Background: the cap closes the back of a 20 mm square stepper motor and holds its rear bearing. All distances run back from the stator's rear face.

- Stator: 20 mm square, 2 mm corner radii, bore 11.2 mm. The cap centres on the bore, at most 0.7 mm deep.
- Coil ends and a circuit board fill an eight-sided space 17.8 mm across, back to 4.3 mm. A sleeve with an 11.34 mm bore lines its middle, to 3.4 mm.
- Bearing 4 × 8 × 3 mm, from 2.5 to 5.5 mm, free to slide. Behind it come a wave washer 0.65 mm high and a 0.3 mm shim.
- Four M2 screws on a 16 mm square; their heads, 3.5 × 1.3 mm, seat at 6.3 mm and must not stand out.
- A plastic cable outlet, 5 mm long, is trapped as the cap closes. At its rear end the neck is 10.2 mm wide; below 8.6 mm from the axis it has rails 11.8 mm wide. Its sides and the tops of its rails taper 3°, wider and higher toward the stator.
- Length at most 9 mm. 3,000 a year, plus a larger sister range.

The sister range pays for a die, so the cap is cast in A380 and machined only at its fits and its round holes, which are drilled.

It is 8 mm long, with 1° of draft outside. The eight-sided well is 5.5 mm deep. With straight sides the casting would seize on the die core, so they have 2° of draft: the well is 18.4 mm across at the mouth and 18.0 mm at the floor. That clears the coils by 0.15 mm a side and leaves at least 0.8 mm of wall at the flats.

A central boss of 11.195 mm enters the stator's bore by 0.7 mm. It is cast with 2° of draft and with stock, then turned to size down to the well's floor. Were only its tip turned, the draft would bring it to 11.43 mm at the end of the sleeve, whose bore is 11.34 mm. It is bored to 8 mm in the same axis, so the stator centres the bearing directly. The bore ends at 6.45 mm: bearing, wave washer and shim add up to that.

The four corners are cut 1.7 mm deep at the back, on a 2.5 mm radius round each screw. Their sides have 2° of draft too, to let go of the die. The heads then lie 0.4 mm below the rear face. The cable outlet sits in a T-slot open toward the stator, with 0.05 mm of play. The slot's 3° taper lets the die core draw out, and its lips hold the rails down.

The model, in CadQuery:

```python
"""Rear cap."""

from math import cos, radians, sin, tan
import cadquery as cq

EDGE = 0.2  # broken edges
REGISTER = 0.005  # off a spigot that centres one piece in the next
M2_CLEAR = 2.2
FRAME, FRAME_CORNER = 20, 2
HOLE_SQUARE = 16
REAR_CAP_L = 8
HEAD_ROOM, HEAD_SINK = 2.5, 1.7  # radius and depth of the rear cap's cut corners
DRAFT = 1
CORE_DRAFT = 2  # in the well and the cut corners
NOTCH_DRAFT = 3
WELL_AF = 18.4  # at the mouth
WELL_CORNER = 1.5
REAR_WELL = 5.5
BOSS_H = 0.7  # the bearing boss enters the stator's bore
REAR_HOLE = 4.5
POLES = 8
STATOR_BORE = 11.2
POLE_PITCH = 360 / POLES
MOTOR_BEARING_OD, MOTOR_BEARING_W = 8, 3  # MR84
BEARING_SETBACK = 2.5  # from the stack to each motor bearing
WAVE_H = 0.65
WAVE_SHIM_T = 0.3  # picked from 0.05 to 0.8, to set the wave washer's height within 0.05
FRONT_SEAT = BEARING_SETBACK + MOTOR_BEARING_W
REAR_SEAT = FRONT_SEAT + WAVE_H + WAVE_SHIM_T
EXIT_L = 5
EXIT_H = 2.4
EXIT_NECK_W = 10.2
RAILS_W, RAIL_TOP, EXIT_PLAY = 11.8, 8.6, 0.05  # two tapered rails slide under the lips of the cap's notch


def disc(d, start, end):
    return cq.Workplane("XY", origin=(0, 0, start)).circle(d / 2).extrude(end - start)


def octagon(across, corner, height):
    """A flat faces each pole; the sides close in from z = 0 by the core's draft."""
    radius = across / 2 / cos(radians(POLE_PITCH / 2))
    angles = [radians((i + 0.5) * POLE_PITCH) for i in range(POLES + 1)]  # back to the first corner
    section = (
        cq.Sketch()
        .polygon([(radius * cos(a), radius * sin(a)) for a in angles])
        .vertices()
        .fillet(corner)
    )
    return cq.Workplane("XY").placeSketch(section).extrude(height, taper=CORE_DRAFT)


def cap_outside(length):
    section = cq.Sketch().rect(FRAME, FRAME).vertices().fillet(FRAME_CORNER)
    return cq.Workplane("XY").placeSketch(section).extrude(length, taper=DRAFT)


def cap_shell(length, well, seat):
    """The cap's outside, well, boss and bearing bore; z = 0 lies on the stator's rear face, and z runs back."""
    return (
        cap_outside(length)
        .cut(octagon(WELL_AF, WELL_CORNER, well))
        .union(disc(STATOR_BORE - REGISTER, -BOSS_H, well))  # as turned; the casting has draft and stock here
        .cut(disc(MOTOR_BEARING_OD, -BOSS_H, seat))
        .faces("<Z")
        .edges()
        .chamfer(EDGE)
    )


def exit_notch(play=EXIT_PLAY):
    """A T-slot, open toward the stack."""
    room = 2 * (play + EXIT_L * tan(radians(NOTCH_DRAFT)))
    neck = (
        cq.Workplane("XY", origin=(0, RAIL_TOP + EXIT_H / 2, 0))
        .rect(EXIT_NECK_W + room, EXIT_H + room)
        .extrude(EXIT_L, taper=NOTCH_DRAFT)
    )
    rails = (
        cq.Workplane("XY", origin=(0, RAIL_TOP - EXIT_H / 2, 0))
        .rect(RAILS_W + room, EXIT_H + room)
        .extrude(EXIT_L, taper=NOTCH_DRAFT)
    )
    return neck.union(rails)


corner_section = (
    cq.Sketch()
    .rarray(HOLE_SQUARE + 2 * HEAD_ROOM, HOLE_SQUARE + 2 * HEAD_ROOM, 2, 2)
    .rect(4 * HEAD_ROOM, 4 * HEAD_ROOM)
    .reset()
    .vertices()
    .fillet(HEAD_ROOM)
)
head_corners = (  # from the rear face inward, closing in by the draft
    cq.Workplane("XY", origin=(0, 0, REAR_CAP_L))
    .placeSketch(corner_section)
    .extrude(-HEAD_SINK, taper=CORE_DRAFT)
)
screw_holes = (
    cq.Workplane("XY")
    .rarray(HOLE_SQUARE, HOLE_SQUARE, 2, 2)
    .circle(M2_CLEAR / 2)
    .extrude(REAR_CAP_L)
)

result = (
    cap_shell(REAR_CAP_L, REAR_WELL, REAR_SEAT)
    .cut(head_corners)
    .faces(">Z")
    .edges()
    .fillet(EDGE)
    .cut(exit_notch())
    .cut(disc(REAR_HOLE, 0, REAR_CAP_L))
    .cut(screw_holes)
)
```
